This is the playing surface of a five-string bass neck, 6,000 a year. Measure from the nut end, on the centre line and the glue face.

The neck's flat face is 44 mm wide at the nut and 66 mm wide at 660 mm, where the board ends. Two 3 mm pins stand 2.5 mm out of it, at 24 mm (12 mm to the treble side) and at 628 mm (24 mm to the bass side).

The scale is 864 mm, with 24 frets in semitones. The fret wire has a tang 0.6 mm thick and 1.7 mm deep, 0.95 mm over its barbs, and can be bent to any gentle curve. Flush markers of 1.5 mm sheet, up to 36 × 12 mm, go in the spaces before frets 3, 5, 7, 9, 12, 15, 17, 19, 21 and 24. Dots 2 mm across and 3 mm long mark the same places on the bass edge, two at each octave.

Fingers and steel strings rub it daily, with sweat.

Sweat and rubbing call for a dense, oily wood that can stay bare, so the board is rosewood. It is routed, and a 0.6 mm slitting saw cuts the fret slots.

The face is curved to a 430 mm radius, so that the fingers can bar the strings. The board is 7 mm thick at the crown and about 5.7 mm at the edges of the wide end.

Each slot is 2 mm deep and follows the curve. A flat-bottomed slot of that depth would be only 0.7 mm deep at the wide end's edges, too shallow for the 1.7 mm tang. The 0.6 mm width fits the tang, and the barbs bite into its walls.

Marker pockets are 1.6 mm deep at the crown, with 0.15 mm of play all round, which leaves room for glue under 1.5 mm sheet. On 0.1 mm of glue the flat sheet is level with the crown, but the ends of the longest marker stand about 0.4 mm proud of the curve, so the markers are sanded flush once the glue is hard. The edge dots get 2.05 mm holes. Underneath, two 3.1 mm holes, 3 mm deep, drop over the pins and stop the board sliding on wet glue. Both lie clear of the fret slots.

The model, in FreeCAD:

```python
"""Fingerboard. The nut end lies at Y = 864 and the wide end at Y = 204; the glue face lies at Z = 2, and X points to the treble side."""

import FreeCAD as App
import Part
from FreeCAD import Vector

SCALE = 864
NECK_END, NUT_W, END_W = 204, 44, 66
NECK_FACE = 2
BOARD_T, BOARD_R = 7, 430
CROWN = NECK_FACE + BOARD_T
FRET_Y = [SCALE * 2 ** (-n / 12) for n in range(25)]
SLOT_DEPTH = 2
TANG_W = 0.6
MARKED = (3, 5, 7, 9, 12, 15, 17, 19, 21, 24)
MARK_Y = {n: (FRET_Y[n - 1] + FRET_Y[n]) / 2 for n in MARKED}
INLAY_PLAY = 0.15
INLAY_FLOOR = CROWN - 1.6
DOT_D, DOT_L, DOT_Z, DOT_PAIR = 2, 3, NECK_FACE + 2.7, 5  # two at each octave
PIN_D = 3
PIN_DEPTH = 3
PINS = [(12, 840), (-24, 236)]

X_DIR, Y_DIR, Z_DIR = Vector(1, 0, 0), Vector(0, 1, 0), Vector(0, 0, 1)


def half_width(y):
    return (NUT_W + (END_W - NUT_W) * (SCALE - y) / (SCALE - NECK_END)) / 2


def neck_plan(end_y, radius, height):
    """The taper from the neck's end to end_y."""
    low, high = END_W / 2, half_width(end_y)
    corners = [(-low, NECK_END), (low, NECK_END), (high, end_y), (-high, end_y)]
    outline = Part.makePolygon([Vector(x, y, NECK_FACE) for x, y in corners + corners[:1]])
    blank = Part.Face(outline).extrude(Vector(0, 0, height))
    end_edges = [
        e for e in blank.Edges
        if e.BoundBox.ZLength > 1 and e.BoundBox.YMax < NECK_END + 1
    ]
    return blank.makeFillet(radius, end_edges)


def rounded_bar(length, width, height):
    """A round-ended bar along X, standing on the inlay floor."""
    r = width / 2
    x = length / 2 - r
    z = INLAY_FLOOR
    outline = [
        Part.LineSegment(Vector(-x, -r, z), Vector(x, -r, z)),
        Part.Arc(Vector(x, -r, z), Vector(x + r, 0, z), Vector(x, r, z)),
        Part.LineSegment(Vector(x, r, z), Vector(-x, r, z)),
        Part.Arc(Vector(-x, r, z), Vector(-x - r, 0, z), Vector(-x, -r, z)),
    ]
    wire = Part.Wire([curve.toShape() for curve in outline])
    return Part.Face(wire).extrude(Vector(0, 0, height))


def inlay(octave=False, play=0, height=3):
    """A bar with a spear head toward each end and a dot between; at the octave it is longer and crossed."""
    reach, edge = (18 if octave else 14.7), 0.6 + play
    points = [(-5, 0), (0, -1.8), (2.2, 0), (0, 1.8), (-5, 0)]
    head = Part.Face(Part.makePolygon([Vector(x, y, INLAY_FLOOR) for x, y in points]))
    spear = head.makeOffset2D(edge).extrude(Vector(0, 0, height))
    spear = spear.translated(Vector(reach - 5.4, 0, 0))
    body = rounded_bar(2 * reach - 1.2 + 2 * edge, 2 * edge, height)
    parts = [
        Part.makeCylinder(1.6 + play, height, Vector(0, 0, INLAY_FLOOR)),
        spear,
        spear.rotated(Vector(), Z_DIR, 180),
    ]
    if octave:
        parts.append(rounded_bar(10.5 + 2 * edge, 2 * edge, height).rotated(Vector(), Z_DIR, 90))
        dot = Part.makeCylinder(1.3 + play, height, Vector(3.6, 0, INLAY_FLOOR))
        parts += [dot.rotated(Vector(), Z_DIR, angle) for angle in (0, 90, 180, 270)]
    return body.multiFuse(parts).removeSplitter()


DOT_Y = [y + side * DOT_PAIR / 2 for n, y in MARK_Y.items() for side in ((0,) if n % 12 else (-1, 1))]

crown = Part.makeCylinder(BOARD_R, SCALE + 1, Vector(0, 0, CROWN - BOARD_R), Y_DIR)
board = neck_plan(SCALE, 2, BOARD_T + 1).common(crown)

for y in FRET_Y[1:]:
    start = Vector(0, y - TANG_W / 2, CROWN - BOARD_R)
    slot = Part.makeCylinder(BOARD_R + 1, TANG_W, start, Y_DIR).cut(
        Part.makeCylinder(BOARD_R - SLOT_DEPTH, TANG_W, start, Y_DIR)
    )
    board = board.cut(slot)

for n, y in MARK_Y.items():
    board = board.cut(inlay(n == 12, INLAY_PLAY).translated(Vector(0, y, 0)))

for y in DOT_Y:
    start = Vector(-half_width(y) - 1, y, DOT_Z)
    board = board.cut(Part.makeCylinder((DOT_D + 0.05) / 2, DOT_L + 1, start, X_DIR))

for x, y in PINS:
    board = board.cut(Part.makeCylinder((PIN_D + 0.1) / 2, PIN_DEPTH, Vector(x, y, NECK_FACE)))

result = board.removeSplitter()
Part.show(result)
```
